A printer's head is pulled along its bridge by a toothed belt 25 mm wide, with up to 1100 N at peak, and the belt runs 36 mm behind the head's carriage plate. This part fills that distance between the plate, which is 15 mm thick with four 6.6 mm holes on 100 x 38 mm, and a bought toothed clamp, 120 x 52 mm, with four M6 threads on the same centres and a groove that holds the belt. The head should stay light; 60 are needed a year.

The belt's pull acts 36 mm from the carriage plate, so whatever stands between must not let the screws bend. Four loose sleeves would fill the gap, but each would rock on its own small end. One solid block, 120 x 52 mm like the clamp, gives two broad faces instead.

The screws press it tight. At only 5 kN each, friction holds 4 x 5 x 0.15 = 3 kN, nearly three times the peak pull, so the screws are not sheared. Four 6.6 mm holes go straight through.

In 6061 the block weighs about 0.6 kg, a third of steel. It is sawn from bar, and both faces are milled to the 36 mm height, because an error there would pull the belt out of line near the ends of travel.

The part in OpenSCAD (millimetres):

```openscad
// X clamp block.

$fn = 96;

BRIDGE_X = 139;
PLATE_T = 15;
PULLEY_R = 31.25;
BELT_T = 1.75;
CLAMP = [120, 52];
CLAMP_HOLES = [100, 38];
HEAD_BACK = 55;
PM = [1, -1];
eps = 0.01;

X_CLAMP_H = BRIDGE_X - PULLEY_R - BELT_T - HEAD_BACK - PLATE_T;
height = X_CLAMP_H;

module grid(dx, dy) {
    for (i = PM, j = PM)
        translate([i * dx / 2, j * dy / 2, 0])
            children();
}

difference() {
    translate([-CLAMP[0] / 2, -CLAMP[1] / 2, 0])
        cube([CLAMP[0], CLAMP[1], height]);
    grid(CLAMP_HOLES[0], CLAMP_HOLES[1])
        translate([0, 0, -eps])
            cylinder(d = 6.6, h = height + 2 * eps);
}
```
